At the top of a mast, a laser fibre in a 20 mm conduit slides over a curved saddle. Two of these cheeks flank the saddle and keep the conduit from jumping off when the mast moves.

Datum: the centre of the saddle's curve.

- The saddle's floor is 2 mm steel strip, 42 mm wide, from radius 80 to 82 mm. It covers 46° each side of the top, then turns down and away from the conduit.
- The conduit lies on the floor. It may lift by its own thickness when its free loops sway.
- It enters and leaves past the ends of the cheeks, and must meet no sharp edge or corner there.
- The cheeks are joined to the floor's edges. Sideways load is only the conduit's sway.
- Indoor use, at 500 mm/s.
- 240 a year.

A flat ring segment follows the saddle exactly and needs no bending: 2 mm DC01, laser-cut. It matches the floor's thickness, so the two weld without one burning through.

The inner edge is at radius 80 mm, level with the underside of the floor, and gives a continuous line for the weld. The outer edge is at 124 mm. The conduit's top lies at about 102 mm; lifted by its own 20 mm it reaches 122 mm and is still held.

The cheek covers 56° each side of the top, 10° more than the floor's round bed. The conduit is therefore already between the cheeks where the floor begins to turn away.

The two outer corners are rounded to 10 mm. Tumbling takes off the laser's burr before welding and powder coating.

A conduit that sways sideways leans on the ends of the cheek. Where it follows the floor's whole bed, its side crosses them at radius 93 mm, or at 114 mm when lifted, where the rounding starts. Towards the laser head it leaves the floor sooner, about 24° from the top, and crosses at about 108 mm; when lifted, it comes out over the corner and the outer edge beside it. Left square from the laser, all these edges would be sharp to the conduit, the rounded corners' too. Both ends, the rounded corners and the outer edge therefore have a radius of 0.5 mm on both faces, ground before coating. The inner edge stays square for the weld.

The model, in FreeCAD:

```python
"""Bow cheek."""

import FreeCAD as App
import Part
from FreeCAD import Vector

SHEET = 2
BOW_R = 80
BOW_H = 44
BOW_ANGLE = 56
EDGE_R = 0.5

ORIGIN = Vector(0, 0, 0)
AXIS_X = Vector(1, 0, 0)

section = Part.Face(Part.makePolygon([
    Vector(-SHEET / 2, 0, BOW_R),
    Vector(SHEET / 2, 0, BOW_R),
    Vector(SHEET / 2, 0, BOW_R + BOW_H),
    Vector(-SHEET / 2, 0, BOW_R + BOW_H),
    Vector(-SHEET / 2, 0, BOW_R),
]))
section.rotate(ORIGIN, AXIS_X, -BOW_ANGLE)
part = section.revolve(ORIGIN, AXIS_X, 2 * BOW_ANGLE)

# edges across the sheet are centred on x = 0, those along its faces are not
corners = [e for e in part.Edges
           if abs(e.CenterOfMass.x) < SHEET / 4 and e.CenterOfMass.Length > BOW_R + SHEET]
part = part.makeFillet(10, corners)

rim = [e for e in part.Edges
       if abs(e.CenterOfMass.x) > SHEET / 4 and e.CenterOfMass.Length > BOW_R + SHEET]
part = part.makeFillet(EDGE_R, rim)  # the conduit leans on these edges; the inner ones stay square for the weld

result = part
Part.show(result)
```
